Rinse water leaves a spinning candy cup sideways and lands in a round well. The well's floor has a large hole in the middle for the cup's drive. A dam must keep the water from running into it.

Measured from the head's axis and the well's floor:

- Floor: 1.2 mm stainless 304, flat from the hole's edge at radius 85 out to about 115.
- Drain: a hole of 8.2 mm at radius 105. A nozzle's hexagon opposite reaches in to radius 98.
- The cup's vanes sweep to radius 76, between 25 and 35 high, and draw air up through the hole.
- Water and sugar threads leave the cup level, 47.6 high. They must pass over the dam.
- Sugar, water and food contact. The only load is standing water.

Needed: 200 a year.

What is wanted is a plain upright band, so I cut a strip of 1.2 mm stainless 304 and roll it to a ring. The same steel and thickness as the floor make the weld between them easy.

The inside radius is 91. That leaves 6 mm of floor inside the ring and 15 mm of air round the vanes. The outside, at 92.2, stays nearly 6 mm clear of the nozzle's hexagon, and the drain lies wholly in the gutter.

The ring is 40 high. The spray passes 7.6 mm over its edge, while the vanes stay below the edge and draw their air from within the ring.

The strip's ends stop 0.5 mm apart, a gap that the seam weld closes.

The part in FreeCAD (millimetres):

```python
"""Well ring."""

from math import cos, radians, sin
import FreeCAD as App
import Part
from FreeCAD import Vector


def polar(radius, angle, u=0, v=0):
    return Vector(u + radius * cos(radians(angle)), v + radius * sin(radians(angle)), 0)


WELL_T = 1.2
WELL_HOLE = 170


def sector(inside, outside, start, end):
    """A part of a ring, between two angles."""
    middle = (start + end) / 2
    edges = [
        Part.Arc(polar(outside, start), polar(outside, middle), polar(outside, end)).toShape(),
        Part.LineSegment(polar(outside, end), polar(inside, end)).toShape(),
        Part.Arc(polar(inside, end), polar(inside, middle), polar(inside, start)).toShape(),
        Part.LineSegment(polar(inside, start), polar(outside, start)).toShape(),
    ]
    return Part.Face(Part.Wire(edges))


band = sector(WELL_HOLE / 2 + 6, WELL_HOLE / 2 + 6 + WELL_T, 0.15, 359.85).extrude(Vector(0, 0, 40))

result = band
Part.show(result)
```
